Each flank of a tracked classroom robot has a carrier for four free wheels. The same part must fit left and right; 6,000 are needed a year. Positions are from the deck's top, midway between the circuit board's front and rear pillars.

- Bolts to a flat chassis wall with 4-40 screws: 50.5 back/9 down, 29.5 back/22 down, 54.5 forward/9 down.
- Wheel axles are 4-40 screws clamped by nuts: 75.5 forward/31 down, 33 forward/47 down, 24 back/47 down, 91.5 back/34.5 down. The last must adjust 1.5 mm fore and aft.
- A servo's tabs, 55.5 × 19, lie on the same wall, centred 22 forward/16.2 down, with 5.5 mm screw heads at 50.4 × 10.
- The floor is 61 down; keep at least 6 mm clear.
- The track pulls the rear axle forward with 12.4 N, 18.1 mm out from the wall; 35 N if someone holds it.

Every interface lies on one plane, so a flat plate does the job, and a flat plate turned over fits the other side. I laser cut it from 1.5 mm 5052-H32 and deburr it; there is nothing to fold.

The outline is a band drawn tight round the four axles and the top corners. Its lower edge is 53.5 mm down, which leaves 7.5 mm to the floor. A 59 × 23.5 mm window clears the servo's tabs by about 2 mm all round, so they bolt straight to the wall.

The rear axle has a slot with end centres 3 mm apart, giving 1.5 mm each way. That is also the worst section, and it is smallest with the axle fully back: 16.9 mm tall, less the 3.2 mm slot. The normal pull bends it with 12.4 × 17.4 = 216 N mm, or about 42 MPa. A held track raises that to about 120 MPa, and the alloy yields at roughly 190 MPa. This is why the radius round the two idler axles (`PLATE_TIP_R`) is 8 mm. With 5 mm the section would be only 10.2 mm less the slot, and a held track might bend the plate: it would make about 230 MPa there, some 20% over yield.

The model, in CadQuery:

```python
"""Side plate."""

from math import acos, atan2, cos, degrees, dist, radians, sin
import cadquery as cq

SCREW_HOLE = 3.2
IDLER_D = 32.5
WHEEL_D = 22.5
SPROCKET_D = 32
SHEET = 1.5
AXLES = {
    "sprocket": (-12.2, 16.2, SPROCKET_D),
    "front idler": (-75.5, 31, WHEEL_D),
    "front wheel": (-33, 47, WHEEL_D),
    "rear wheel": (24, 47, WHEEL_D),
    "rear idler": (91.5, 34.5, IDLER_D),
}
FREE_AXLES = [name for name in AXLES if name != "sprocket"]
DRIVE_Y, DRIVE_DEPTH = AXLES["sprocket"][:2]
PLATE_TOP, PLATE_CORNER_R, PLATE_TIP_R, PLATE_KEEL_R = (-57.5, 60), 2, 8, 6.5  # with a tip of 5, a held track might bend the plate at the rear slot
PLATE_WINDOW = (59, 23.5)
IDLER_TRAVEL = 3  # the rear axle is clamped in the middle of a slot under its nuts, which sets the loop's length by 3 each way
PLATE_SCREWS = [(50.5, 9), (29.5, 22), (-54.5, 9)]
CASE_X = 9.8
SERVO_Y = DRIVE_Y - CASE_X


def polar(r, angle):
    return r * cos(radians(angle)), r * sin(radians(angle))


def wrap(circles):
    """For circles (x, y, r) in anticlockwise order: the outward normal, in degrees, of the tangent that leaves each."""
    pairs = zip(circles, circles[1:] + circles[:1])
    return [degrees(atan2(b[1] - a[1], b[0] - a[0]) - acos((a[2] - b[2]) / dist(a[:2], b[:2]))) for a, b in pairs]


def hull(circles):
    """The outline of a band drawn tight round the circles."""
    normals = wrap(circles)

    def on(k, angle):
        x, y, r = circles[k % len(circles)]
        dx, dy = polar(r, angle)
        return x + dx, y + dy

    outline = cq.Workplane("XY").moveTo(*on(0, normals[-1]))
    for k, leave in enumerate(normals):
        arrive = normals[k - 1]
        outline = outline.threePointArc(on(k, arrive + (leave - arrive) % 360 / 2), on(k, leave))
        outline = outline.lineTo(*on(k + 1, leave))
    return outline.close()


def side_plate():
    """The side plate; X runs back and Y up, from the deck's top midway between the pillars."""
    corners = [(y, -PLATE_CORNER_R, PLATE_CORNER_R) for y in reversed(PLATE_TOP)]
    lobes = [(AXLES[name][0], -AXLES[name][1], PLATE_TIP_R if "idler" in name else PLATE_KEEL_R) for name in FREE_AXLES]
    window = (
        cq.Workplane("XY")
        .center(SERVO_Y, -DRIVE_DEPTH)
        .rect(*PLATE_WINDOW)
        .extrude(SHEET)
        .edges("|Z")
        .fillet(0.8)
    )
    holes = [lobe[:2] for lobe in lobes[:-1]] + [(y, -depth) for y, depth in PLATE_SCREWS]
    return (
        hull(corners + lobes)
        .extrude(SHEET)
        .cut(window)
        .pushPoints(holes)
        .circle(SCREW_HOLE / 2)
        .cutBlind(SHEET)
        .pushPoints([lobes[-1][:2]])
        .slot2D(IDLER_TRAVEL + SCREW_HOLE, SCREW_HOLE)
        .cutBlind(SHEET)
    )


result = side_plate()
```
